A suction cup hangs on three of these, and each slides in a guide as the cup meets the sheet.

- Guide: bronze, 8 mm bore, running nearly dry. Measured from its pivot, it reaches 21.5 mm up; its bore ends 17 mm down, and the sleeve round the spring ends 47 mm down.
- Needed stroke: at least 35 mm between a washer on top of the guide and one under the sleeve. Both washers are hardened, 1.6 mm thick, with a 6.4 mm hole.
- Lower end: an angle joint tapped M6, 11.5 mm deep, its ball 25 mm below its end face.
- Upper end: an M6 lock nut, 7 mm high.
- A spring of 10 mm inside diameter surrounds the lower part.
- Both ends are tightened to 6 N·m, and the rod must be held meanwhile without marking its running surface.
- Side load at the ball: 100 N.
- Wet and oily; ten million strokes; 900 a year.

Length first: 21.5 mm of guide above the pivot, 47 mm of sleeve below it and 39 mm of stroke make 107.5 mm between the shoulders.

The shank is ground to 7.96 mm for the 8 mm bore. At full extension the knock bends it at the guide's lower end with 100 × 95.6 / 49.5 mm³ = 193 MPa. The lower thread's root is worse, 250 MPa, on top of its tightening. So the rod is stainless 420, hardened and tempered tough, which also suits the dry bore and the wet.

The M6 ends are 11 mm long below and 9.5 mm above, enough for washer and joint, and for washer and nut. Their threads have no relief groove, which would weaken that root; they run out inside the washers.

Two flats, 7 mm across and 8 mm long, start 4 mm above the lower shoulder. They hold the rod for tightening, and even at full stroke stay 18 mm short of the guide. Turning and milling come first, then hardening and centreless grinding.

The part in CadQuery (millimetres):

```python
"""Rod."""

import cadquery as cq

ROD_D, ROD_PLAY, ROD_L, ROD_SCREW, ROD_TOP = 8, 0.04, 107.5, 6, 9.5
ROD_AF, ROD_FLAT_Z, ROD_FLAT_L = 7, 4, 8  # spanner flats, inside the spring; they never reach the bush
ROD_FOOT = 11
ROD_BREAK = 0.1


def turned(points):
    """Revolves a half section (r, z) about Z."""
    return cq.Workplane("XZ").polyline(points).close().revolve(360, (0, 0), (0, 1))


def spanner_flats(af, bottom, depth):
    return (
        cq.Workplane("XY", origin=(0, 0, bottom))
        .pushPoints([(af / 2 + 5, 0), (-af / 2 - 5, 0)])
        .box(10, af * 2, depth, centered=(True, True, False))
    )


r, t = (ROD_D - ROD_PLAY) / 2, ROD_SCREW / 2


def end(length):
    return [(r, -ROD_BREAK), (r - ROD_BREAK, 0), (t, 0), (t, length - 0.7), (t - 0.7, length), (0, length)]


rod = turned([(x, -z) for x, z in end(ROD_FOOT)[::-1]] + [(x, ROD_L + z) for x, z in end(ROD_TOP)])
rod = rod.cut(spanner_flats(ROD_AF, ROD_FLAT_Z, ROD_FLAT_L))

result = rod
```
